Hand shears have to stay shut in a belt pouch. Your part does this: it swings on one handle and holds a post on the other.

Take the swing axis as datum, with heights from the handle's outer face. The part turns on a screw collar 6.2 mm in diameter and 2.2 mm tall, under an 8.8 mm head. A wave washer below it needs 0.7 mm of that height. The post is also 6.2 mm in diameter, free between the handle and a head whose underside is 2.7 mm up.

With the handles fully squeezed, the post's centre is 27.7 mm from the axis. A spring then drives it outward with about 20 N, and it must be held within 30 mm. A gloved thumb moves the part both ways, after a light squeeze has unloaded it. It must not snag or rust in a wet pouch. We need 200,000 a year.

The collar leaves 1.5 mm of height beside the washer, so this is a flat part from 1.5 mm strip. I use C45, pierced, dimpled and blanked in a progressive die. It is then toughened, tumbled and nickel plated against rust.

A 6.4 mm hole turns on the collar with 0.2 mm of play. The hook holds the post at about 29 mm, so the handles open only slightly before they are caught. Its lip leans back towards the swing axis, and the spring's push therefore seats the post instead of throwing the latch off. The hook's tip is rounded to slide round the post.

For the thumb there is a raised dimple, 1.4 mm high, with 45° walls that the strip can follow without tearing. It starts 4 mm from the edge of the hole, so pressing it does not distort the bearing. The upper edges are rounded to 0.4 mm for the glove and the pouch.

The part in CadQuery (millimetres):

```python
"""Latch. Origin on the swing axis, at the latch's underside, which lies 0.7 mm above the handle's outer face."""

import math

import cadquery as cq

LATCH_T = 1.5
LATCH_EDGE_R = 0.4
LATCH_HOLE = 6.4
LATCH_CORNERS = [(-7, -5.3, 3), (11, -5.4, 60), (31.8, -0.7, 4), (31.7, -6.8, 3), (30, -9.7, 0.8), (32.2, -10.7, 0.9), (37.6, -4.5, 10), (36.4, 4, 4.5), (17, 7.6, 90), (-7, 4.7, 3)]
DIMPLE_AT, DIMPLE_L, DIMPLE_W, DIMPLE_H, DIMPLE_R = (11.7, 0.4), 6, 3, 1.4, 2


def outline(corners, plane="XY"):
    """A closed wire inside corners of (x, y, radius)."""
    sketch = cq.Workplane(plane)
    points = [cq.Vector(x, y) for x, y, _ in corners]
    for i, (_, _, radius) in enumerate(corners):
        corner = points[i]
        back = (points[i - 1] - corner).normalized()
        ahead = (points(i + 1) if callable(points) else points[(i + 1) % len(points)]) - corner
        ahead = ahead.normalized()
        half = back.getAngle(ahead) / 2
        start = corner + back * (radius / math.tan(half))
        end = corner + ahead * (radius / math.tan(half))
        middle = corner + (back + ahead).normalized() * (radius / math.sin(half) - radius)
        sketch = sketch.lineTo(start.x, start.y) if i else sketch.moveTo(start.x, start.y)
        sketch = sketch.threePointArc((middle.x, middle.y), (end.x, end.y))
    return sketch.close()


def dimple(z):
    """The tapered slot that rises from height z."""
    return (
        cq.Workplane("XY", origin=(*DIMPLE_AT, z))
        .slot2D(DIMPLE_L + 2 * DIMPLE_H, DIMPLE_W + 2 * DIMPLE_H)
        .extrude(DIMPLE_H, taper=45)
    )


latch = (
    outline(LATCH_CORNERS)
    .extrude(LATCH_T)
    .faces(">Z")
    .edges()
    .fillet(LATCH_EDGE_R)
    .union(dimple(LATCH_T))
    .cut(dimple(0))
    .faces(">Z")
    .edges()
    .fillet(DIMPLE_R)
    .faces("<Z")
    .workplane(origin=(0, 0, 0))
    .hole(LATCH_HOLE)
)

result = latch
```
